Each of two shuttle tables drags a small cable chain beside it, and this piece carries the chain's moving end. x is from the table's middle, y back from its front edge, z up from its underside.

- The table's top is at z 10. It ends at x 91 and y 224, and has M4 threads at x 64 and 82, y 216.5.
- A removable fixture plate covers the table up to x 91 and y 209, and must lift off freely.
- The chain's foot lies at x 104 to 122, y 204 to 222, with its underside at z 13. It is 3 mm thick and held by M3 x 6 countersunk screws at x 113, y 209 and 217.
- Allow 10 N in any direction at the foot.
- The other table is a mirror image; one piece should serve both. 600 a year.

The chain's foot hangs outside the table, so the strip reaches over the edge from two screws. It is 3 mm thick, which lifts the foot to its height of z 13 and gives the M3 threads six turns.

On the table it may only use the strip behind the fixture plate, so it is 14 mm wide there and starts 1 mm behind that plate. Beyond x 98, past the plate's corner, it widens to 22 mm to support the whole foot.

It is weakest at the screw hole at x 82: 10 N on a 31 mm lever, over 9.5 x 3 mm of metal, is 22 MPa. Mild steel is plenty, and zinc plating keeps rust away.

It is a flat laser-cut blank. The M4 holes are plain and the M3 threads go right through, with no countersinks, so the same piece turned over fits the other table.

The part in build123d (millimetres):

```python
"""Chain strip."""

import math
from typing import NamedTuple
from build123d import *

UP = (0, 0, 1)
FRONT = (0, -1, 0)
SIDES = (-1, 1)
CUT = Mode.SUBTRACT
ORIGIN = Location()
PAN = "ISO7045"
SUNK = "ISO10642"
PITCH = {3: 0.5, 4: 0.7, 5: 0.8, 6: 1.0, 8: 1.25}
CLEARANCE = {3: 3.4, 4: 4.5, 5: 5.5, 6: 6.6, 8: 9}
COUNTERBORE = {3: 6.5, 4: 8.5, 5: 10, 6: 11}
SUNK_HEAD = 2.24


class Screws(NamedTuple):
    """A pattern of like screws. A seat is the middle of the face under the head, with z toward the head."""

    kind: str
    d: float
    length: float
    seats: list

    def at(self, *frames):
        return self._replace(seats=[frame * seat for frame in frames for seat in self.seats])

    def inside(self, frame):
        return self.at(frame.inverse())


def facing(at, way):
    return Location(Plane(origin=at, z_dir=way))


def screws(kind, d, length, way, points):
    return Screws(kind, d, length, [facing(point, way) for point in points])


def axes(origin, x, z):
    return Location(Plane(origin=origin, x_dir=x, z_dir=z))


DECK_TOP = 125
CHAIN_X = 256
TABLE_UNDER = 170
FIXTURE_X = 143
FIXTURE_FRONT = 194
LAMINATE = 10
FIXTURES = [Pos(s * FIXTURE_X, FIXTURE_FRONT, TABLE_UNDER) for s in SIDES]
TABLE_DEPTH = 224
ARM_STRIP_SCREWS = screws(PAN, 4, 12, UP, [(x, 216.5, LAMINATE + 3) for x in (64, 82)])


class Chain(NamedTuple):
    pitch: float
    half_width: float
    half_height: float
    links: int
    end: tuple  # the last pin
    droop: float  # of the upper run
    closed: bool


Y_CHAIN = Chain(20, 9, 7.5, 32, (143, 58), 12.5, False)
Y_CHAIN_FRAMES = [axes((s * CHAIN_X, 535, DECK_TOP + Y_CHAIN.half_height + 0.5), FRONT, UP) for s in SIDES]


def moving_anchor_at(chain):
    return Pos(chain.end[0], 0, chain.end[1]) * Rot(0, 0, 180)


def moving_anchor_screws(chain):
    return screws(SUNK, 3, 6, UP, [(x, 0, 2.5 - chain.half_height) for x in (11, 19)])


PLANES = {"X": Plane.YZ, "Y": Plane.XZ, "Z": Plane.XY}
ON_BASE = (Align.CENTER, Align.CENTER, Align.MIN)


def outline(corners):
    """A face through corners (u, v) or (u, v, radius)."""
    points, runs = [Vector(c[0], c[1]) for c in corners], []
    for k, (corner, here) in enumerate(zip(corners, points)):
        before, after = (points[k - 1] - here).normalized(), (points[(k + 1) % len(points)] - here).normalized()
        if len(corner) < 3:
            runs.append([here])
            continue
        half, radius = math.radians(before.get_angle(after)) / 2, corner[2]
        reach = radius / math.tan(half)
        runs.append([here + before * reach, here + (before + after).normalized() * (radius / math.sin(half) - radius), here + after * reach])
    edges = []
    for run, following in zip(runs, runs[1:] + runs[:1]):
        if len(run) == 3:
            edges.append(Edge.make_three_point_arc(*run))
        if (following[0] - run[-1]).length > 1e-5:
            edges.append(Edge.make_line(run[-1], following[0]))
    return Face(Wire(edges))


def prism(axis, corners, start, end, mode=Mode.ADD, at=ORIGIN):
    """Extrudes an outline along X (corners are y, z), Y (x, z) or Z (x, y)."""
    way = Vector(*(axis == name for name in "XYZ"))
    face = at * Pos(way * min(start, end)) * PLANES[axis].location * outline(corners)
    extrude(face, amount=abs(end - start), dir=(at * Pos(way)).position - at.position, mode=mode)


def rounds(places, d, start, end, mode=Mode.ADD):
    """Cylinders along the z of each place; a place is a Location or (x, y)."""
    with Locations(*[(p if isinstance(p, Location) else Pos(*p)) * Pos(0, 0, min(start, end)) for p in places]):
        Cylinder(d / 2, abs(end - start), align=ON_BASE, mode=mode)


def clearance(pattern, sunk=0.0):
    """Clearance holes, with countersinks if the heads ask for them, or with counterbores that reach sunk above the seats."""
    rounds(pattern.seats, CLEARANCE[pattern.d], -pattern.length, 0, CUT)
    if pattern.kind == SUNK:
        rim, bore = SUNK_HEAD * pattern.d / 2, CLEARANCE[pattern.d] / 2
        with Locations(*[seat * Pos(0, 0, bore - rim) for seat in pattern.seats]):
            Cone(bore, rim, rim - bore, align=ON_BASE, mode=CUT)
    if sunk:
        rounds(pattern.seats, COUNTERBORE[pattern.d], 0, sunk, CUT)


def tapped(pattern, through=0.0):
    """Threads for the screws: blind, with their run-out and tap drill, or going on by through."""
    pitch = PITCH[pattern.d]
    depth = pattern.length + (through or math.ceil(3 * pitch) / 2)
    rounds(pattern.seats, pattern.d, -depth, 0, CUT)
    if not through:
        rounds(pattern.seats, round(pattern.d - pitch + 0.01, 1), -depth - math.ceil(3.2 * pitch) / 2, 0, CUT)


with BuildPart() as part:
    prism("Z", [(57, 210, 2), (98, 210, 2), (98, 202, 2), (124, 202, 2), (124, TABLE_DEPTH, 2), (57, TABLE_DEPTH, 2)], LAMINATE, LAMINATE + 3)
    clearance(ARM_STRIP_SCREWS)
    tapped(moving_anchor_screws(Y_CHAIN).at(Y_CHAIN_FRAMES[1] * moving_anchor_at(Y_CHAIN)).inside(FIXTURES[1]), through=1)

result = part.part
```
